On top of a pool robot's debris basket sits a tray that passes about 3 m³/h upward through a 10 mm foam pad and out sideways, and lifts off by hand for rinsing. From the middle of the basket's rear rim, x forward, the rim is 142 mm long and 204 mm wide, has front corners of 30 mm radius and two flutes about 5 mm deep in its front at y ±57, falls forward by 9°, and has 2 mm walls that a blocked filter's 5 kPa pushes outward; the same pressure lifts the tray with about 140 N. A sprung loop on each side, at x 73.5, has its inner face at y ±104, a 14 mm wide window, and a bar 1.8 mm thick that holds down at 11 mm above the rim. A cover lies 45 mm above the rim, with a 14 mm wide hook on each side at x 51 that catches 18 mm below it. Build 20,000 a year.

The tray must carry the pad, seal to the basket and hold it in shape, so I mould it in ABS as an open box 45 mm high with 2 mm walls. Its floor is a grid of sixteen openings, moulded onto a sheet of filter mesh that keeps coarse dirt off the foam, except at six holes of about 12 × 7 mm under the tabs, which the mould's cores leave without mesh; there the foam itself stops the dirt.

Plain bars would be too weak for a blocked mesh. A bar from front to rear carries 5 kPa on a strip 43 mm wide over 138 mm, about 510 N·mm, and its 4 × 1.5 mm section alone would see some 340 MPa, where ABS yields at about 40. So all six bars have ribs underneath, 2 mm wide and 15 mm deep, which bring that under 10 MPa. The ribs stay about 1 mm clear of the basket's walls, and the middle one from side to side ends short of the holes under the side tabs, where the mould's cores pass.

Six tabs on the walls stand 7.5 mm above the floor. The 10 mm pad tucks under them and is squeezed by a quarter, which holds only its edge. A clogged pad can take the same 140 N, 23 N a tab, and soft foam would slip out from under 6 × 11 mm. So I ask the cover's designer for a loose ABS grid on top of the pad, with bars 4 mm wide and 5 mm deep above the floor's bars and round the edge, and for nine hollow pegs under the cover, 10 mm across, that reach 28 mm down to the grid's crossings. The tabs end 0.5 mm below the pad's top, so the grid lies clear over them. Pegs alone would still leave some 20 N on each side tab. From the outer pegs to the side walls, a bar of the grid carries 5 kPa on a strip 28 mm wide over 57 mm, about 230 N·mm, and sees some 14 MPa. The pegs pass the 140 N to the cover. Its hooks sit 20 mm behind the middle of that load, so I ask that each hold some 100 N; on the tray's 2 mm wall, a hook 14 mm wide then presses with about 4 MPa. Twelve windows in the walls let the water out above the pad (the front two start about 2 mm below its top, behind 8 mm of foam), and the middle one on each side ends where the cover's hook catches.

At the rim, a spigot reaches 3 mm down inside the basket and lips reach 4 mm down outside its rear and side walls. They find the basket and stop its rim from spreading.

Three ramped ribs on each side spring into the loop and stand 2 mm under its bar. At 70 N a side, 3 × 1.8 × 1.8 mm of contact sees about 7 MPa.

The model, in FreeCAD:

```python
"""Fine tray. Latched onto the basket's rim. About a fifth of the water rises through its mesh and pad and leaves by its windows; the rest leaves by the basket's mesh.

Drawn in the robot's frame, x forward, y left and z up: the middle of the basket's rear rim is at x 10, z 175.9."""

import math
import FreeCAD as App
import Part
from FreeCAD import Vector

DRAFT = 1.0
FINE_DRAFT = 0.6
BASKET_X = 10
BASKET_FRONT = 152
BASKET_Y = 102
FILTER_Z = 177.5
FILTER_SLOPE = 9
FILTER_WALL, TRAY_H, PAD_T, MESH_T = 2, 45, 10, 0.5
RIB_T = 1.8
CATCH_X = 83.5
CATCH_Y = 104
CATCH_H = 11
BARB = 2
COVER_CATCH_DEPTH = 18


def tan(degrees):
    return math.tan(math.radians(degrees))


XY = App.Placement()
YZ = App.Placement(Vector(0, 0, 0), App.Rotation(Vector(1, 1, 1), 120))
SIDE = App.Placement(Vector(0, 0, 0), App.Rotation(Vector(1, 0, 0), 90))  # x, z and the distance out to the right
FILTER_RIM = App.Placement(Vector(0, 0, FILTER_Z), App.Rotation(Vector(0, 1, 0), FILTER_SLOPE))


def offset(plane, distance):
    """The plane moved along its normal."""
    return plane * App.Placement(Vector(0, 0, distance), App.Rotation())


def rect(x0, x1, y0, y1, r=0):
    return [(x0, y0, r), (x1, y0, r), (x1, y1, r), (x0, y1, r)]


def pad(x, y, length, width, r=0):
    return rect(x - length / 2, x + length / 2, y - width / 2, y + width / 2, r)


def whole(half):
    """A symmetric outline from the corners of its left half."""
    return [*half, *((x, -y, *r) for x, y, *r in reversed(half) if y)]


def outline(plane, corners, inset=0.0):
    """A closed wire on plane through corners (x, y, radius), moved inward by inset."""
    points = [Vector(c[0], c[1], 0) for c in corners]
    way = math.copysign(1, sum(a.cross(b).z for a, b in zip(points, points[1:] + points[:1])))
    bends = []
    for k, corner in enumerate(corners):
        a = (points[k] - points[k - 1]).normalize()
        b = (points[(k + 1) % len(points)] - points[k]).normalize()
        turn = math.atan2(a.cross(b).z, a.dot(b))
        left = Vector(-(a + b).y, (a + b).x, 0).normalize()
        hand, tip = math.copysign(1, turn), points[k] + left * (way * inset / math.cos(turn / 2))
        r = max(corner[2] - inset * way * hand, 0.2) if any(corner[2:]) else 0
        reach = r * math.tan(abs(turn) / 2)
        bends.append((tip - a * reach, tip + left * (hand * r * (1 / math.cos(turn / 2) - 1)), tip + b * reach, r))
    edges = []
    for bend, following in zip(bends, bends[1:] + bends[:1]):
        if bend[3]:
            edges.append(Part.Arc(bend[0], bend[1], bend[2]).toShape())
        edges.append(Part.LineSegment(bend[2], following[0]).toShape())
    wire = Part.Wire(edges)
    wire.Placement = plane
    return wire


def skin(*sections):
    """A loft through sections (plane, corners, inset)."""
    return Part.makeLoft([outline(*section) for section in sections], True, True)


def prism(corners, start, end, draft=DRAFT, inset=0.0, on=XY):
    """An extrusion of the outline from height start to end; it narrows toward end by draft."""
    if not draft:
        face = Part.Face(outline(offset(on, start), corners, inset))
        return face.extrude(on.Rotation.multVec(Vector(0, 0, end - start)))
    return skin((offset(on, start), corners, inset), (offset(on, end), corners, inset + abs(end - start) * tan(draft)))


def across(profile, half):
    """A side profile (x, z, radius) drawn across the width."""
    return prism(profile, -half, half, 0, on=SIDE)


def above(plane, height=0.0):
    return prism(pad(0, 0, 900, 900), height, height + 400, 0, on=plane)


def below(plane, height=0.0):
    return prism(pad(0, 0, 900, 900), height, height - 400, 0, on=plane)


def paired(*solids):
    """Features of one side with their mirror images."""
    return [*solids, *(s.mirror(Vector(0, 0, 0), Vector(0, 1, 0)) for s in solids)]


def filter_z(x):
    return FILTER_Z - x * tan(FILTER_SLOPE)


BASKET_R = 30


def filter_plan(flutes=True):
    front = [(BASKET_FRONT, 44, 6), (BASKET_FRONT - 6, 57, 12), (BASKET_FRONT, 70, 6)] if flutes else []
    return whole([*front, (BASKET_FRONT, BASKET_Y, BASKET_R), (BASKET_X, BASKET_Y, 6)])


CATCH_Z = filter_z(CATCH_X)


def tray_skin(wall=0.0):
    return prism(filter_plan(), FILTER_Z - 30, FILTER_Z + 55, -DRAFT, wall + 0.4)


def tray_room():
    return tray_skin(FILTER_WALL).common(above(FILTER_RIM, FILTER_WALL))


TRAY_TAB_X, TAB_Z = 82, FILTER_WALL + 0.75 * PAD_T
TRAY_TABS = [(TRAY_TAB_X, BASKET_Y - 7, 6, 12), (BASKET_X + 7, 38.5, 12, 6), (BASKET_FRONT - 7.3, 38.5, 12, 6)]  # x, y, length and width


def tray_tabs():
    """They press the pad down by a quarter."""
    tabs = []
    for tab in TRAY_TABS:
        post = prism(pad(*tab), FILTER_Z - 30, FILTER_Z + 30, 0)
        tabs.append(post.common(above(FILTER_RIM, TAB_Z)).common(below(FILTER_RIM, TAB_Z + FILTER_WALL)))
    return paired(*tabs)


def tray_grid():
    return [prism(pad(x, y, 24, 39, 3), filter_z(x) - 6, filter_z(x) + 6, 0) for x in (39, 67, 95, 123) for y in (-65, -22, 22, 65)]


def tray_tab_cores():
    cores = []
    for tab in TRAY_TABS:
        z = filter_z(tab[0])
        core = prism(pad(*tab), z + TAB_Z, z - 8, -FINE_DRAFT, -0.3)
        core = core.fuse(prism(pad(*tab), z + TAB_Z, FILTER_Z + 30, 0, -0.3))
        cores.append(core.common(below(FILTER_RIM, TAB_Z)).common(tray_skin(FILTER_WALL - 0.4)))
    return paired(*cores)


LIP_H, LIP_X, LIP_L, LIP_Y = 4, 70, 96, 82


def tray_lips():
    """They reach down over the basket's rear and side walls, and hold their rims in against the pump's pressure"""
    section = [(-0.7, 0), (0.1, 0), (0.5, -LIP_H), (1.6, -LIP_H), (1.7, 0), (1.7, FILTER_WALL - 0.4), (-0.7, FILTER_WALL + 0.2)]  # outward, and up from the rim
    side = prism([(BASKET_Y + out, up) for out, up in section], 0, BASKET_FRONT, 0, on=FILTER_RIM * YZ)
    rear = across([(BASKET_X - out, filter_z(BASKET_X - out) + up) for out, up in section], LIP_Y)
    return [rear, *paired(side.common(prism(pad(LIP_X, BASKET_Y, LIP_L, 30), FILTER_Z + 5, FILTER_Z - 30)))]


def tray_barbs():
    """Three ramped ribs on each side, for the basket's latch."""
    section = [(BASKET_Y - 0.7, 1), (CATCH_Y - 0.8, 1), (CATCH_Y + BARB + 0.1, CATCH_H - 1.2), (CATCH_Y + BARB + 0.1, CATCH_H), (BASKET_Y - 0.7, CATCH_H)]
    return paired(*(prism([(y, CATCH_Z + z) for y, z in section], CATCH_X + dx - RIB_T / 2, CATCH_X + dx + RIB_T / 2, 0, on=YZ) for dx in (-5.5, 0, 5.5)))


def on_slope(corners, shift):
    """A plan of the filter, laid on the slope of its rim."""
    return [(x / math.cos(math.radians(FILTER_SLOPE)) + shift, *rest) for x, *rest in corners]


FLOOR_RIB_W, FLOOR_RIB_H = 2, 15


def floor_ribs():
    """Under the floor's six bars, for a blocked mesh; the middle one across ends short of the cores under the side tabs."""
    plans = [pad(81, y, 134, FLOOR_RIB_W) for y in (-43.5, 0, 43.5)] + [pad(x, 0, FLOOR_RIB_W, width) for x, width in ((53, 196), (81, 174), (109, 196))]
    return [skin(*((offset(FILTER_RIM, up), on_slope(plan, -up * tan(FILTER_SLOPE)), (1 - up) * tan(FINE_DRAFT)) for up in (1, -FLOOR_RIB_H))) for plan in plans]


TRAY_MESH, TRAY_MESH_AT = on_slope(rect(24.5, 137.5, -87, 87, 2), -0.25), offset(FILTER_RIM, FILTER_WALL - MESH_T)


def make_tray_mesh(thickness=MESH_T):
    """The tray's grid is moulded onto it"""
    return prism(TRAY_MESH, 0, thickness, 0, on=TRAY_MESH_AT)


rear = [pad(y, filter_z(BASKET_X) + 26, 33, 27, 3) for y in (-63, -21, 21, 63)]
front = [pad(y, filter_z(BASKET_FRONT) + 25, 31, 29, 3) for y in (-18, 18)]
hooked = (TRAY_H - COVER_CATCH_DEPTH + 0.15) / math.cos(math.radians(FILTER_SLOPE))
sides = [[(x + u * half, filter_z(x + u * half) + dz, 3) for u, dz in ((-1, 13), (1, 13), (1, top), (-1, top))] for x, half, top in ((33, 11, 39), (61, 11.5, hooked), (103, 13, 39))]

tray = tray_skin().common(above(FILTER_RIM)).common(below(FILTER_RIM, TRAY_H))
spigot = prism(filter_plan(False), FILTER_Z, FILTER_Z - 32, 0, 2.7).cut(prism(filter_plan(False), FILTER_Z, FILTER_Z - 32, 0, 4.3))
spigot = spigot.common(above(FILTER_RIM, -3)).common(below(FILTER_RIM, 1))
spigot = spigot.cut(paired(prism(rect(135, 160, 40, 76), 140, 180, 0)))
tray = tray.fuse(spigot).removeSplitter()
tray = tray.multiFuse(tray_lips() + tray_barbs() + floor_ribs()).removeSplitter()
tray = tray.cut([tray_room(), *tray_grid(), *tray_tab_cores()])
tray = tray.cut(make_tray_mesh(MESH_T + 0.3))
tray = tray.cut([prism(w, BASKET_X - 2, BASKET_X + 4, 0, on=YZ) for w in rear] + [prism(w, BASKET_FRONT - 4, BASKET_FRONT + 2, 0, on=YZ) for w in front])
tray = tray.cut(paired(*(prism(w, BASKET_Y - 4, BASKET_Y + 2, 0, on=SIDE) for w in sides)))
tray = tray.multiFuse(tray_tabs()).removeSplitter()

result = tray
Part.show(result)
```
